Fingers turn a pump's vent screw by this knob, with a torque of about 0.3 N m and sometimes in gloves. It sits on the end of a plain steel cylinder, 16.5 mm in diameter, that ends 44 mm from the port's face, while the pump's front stands at up to 32 mm. Around the screw's axis a circle of 18 mm radius is free of other fittings. The yearly need is 1,500.

Grip for gloved fingers comes from eight rounded lobes, 26 mm across. At that width 0.3 N m takes about 12 N from each of two fingers, and 5 mm stays free around the knob.

It is injection moulded in PA6-GF30 directly over the steel cylinder, which saves a screw and an assembly step. The plastic covers the last 9 mm of steel and closes over its end with 3 mm. The wall is at least 2.6 mm in the valleys between the lobes.

The knob starts 35 mm from the port's face, 3 mm in front of the pump, so fingertips reach behind its edge. It is 12 mm high.

The sides have 1° of draft towards the outer end, whose edges are rounded by 0.8 mm. On a plain cylinder only the shrinkage of the plastic carries the torque, so the grip has to be tested.

CAD program (build123d, mm):

```python
"""Vent knob. z = 0 is its end towards the pump, 35 mm from the port's face; z points away from the pump."""

from math import cos, radians, sin
from build123d import *

G18 = 9.73
DRAFT = 1
KNOB_LOBES = 8
KNOB_TIP = 13.7
KNOB_ROOT = 10.8
KNOB_H = 12
KNOB_WALL = 3
KNOB_Z = 35
PORT_L = 13
COLLAR_R = 8.25
PORT_END = [(4.2, -PORT_L), (G18 / 2, 0.7 - PORT_L), (G18 / 2, 0), (COLLAR_R, 0)]
VENT_HEAD = KNOB_Z + KNOB_H - KNOB_WALL
VENT_SCREW = [*PORT_END, (COLLAR_R, VENT_HEAD - 0.5), (COLLAR_R - 0.5, VENT_HEAD)]


def outline(corners):
    """The face inside these corners."""
    with BuildSketch() as sketch:
        with BuildLine():
            Polyline([c[:2] for c in corners], close=True)
        make_face()
        for x, y, radius in (c for c in corners if len(c) == 3):
            fillet(sketch.vertices().sort_by_distance((x, y, 0))[0], radius)
    return sketch.face()


def section(outside, inside=0):
    """Half the section of a turned piece; inside is a profile or the radius of a plain bore."""
    if not isinstance(inside, list):
        inside = [(inside, outside[0][1]), (inside, outside[-1][1])]
    return Plane.XZ * outline([*outside, *inside[::-1]])


def drafted(corners, height, angle=DRAFT):
    """A moulded prism that narrows upward."""
    with BuildPart() as part:
        extrude(outline(corners), height)
        draft(part.faces().filter_by(Axis.Z, reverse=True), Plane.XY, angle)
    return part.part


turns = [radians(180 * k / KNOB_LOBES) for k in range(2 * KNOB_LOBES)]
star = [(r * cos(a), r * sin(a), blend) for a, (r, blend) in zip(turns, [(KNOB_TIP, 2), (KNOB_ROOT, 4)] * KNOB_LOBES)]
with BuildPart() as part:
    add(drafted(star, KNOB_H))
    fillet(part.edges().group_by(Axis.Z)[-1], 0.8)
    revolve(Pos(0, 0, -KNOB_Z) * section(VENT_SCREW), mode=Mode.SUBTRACT)

result = part.part
```
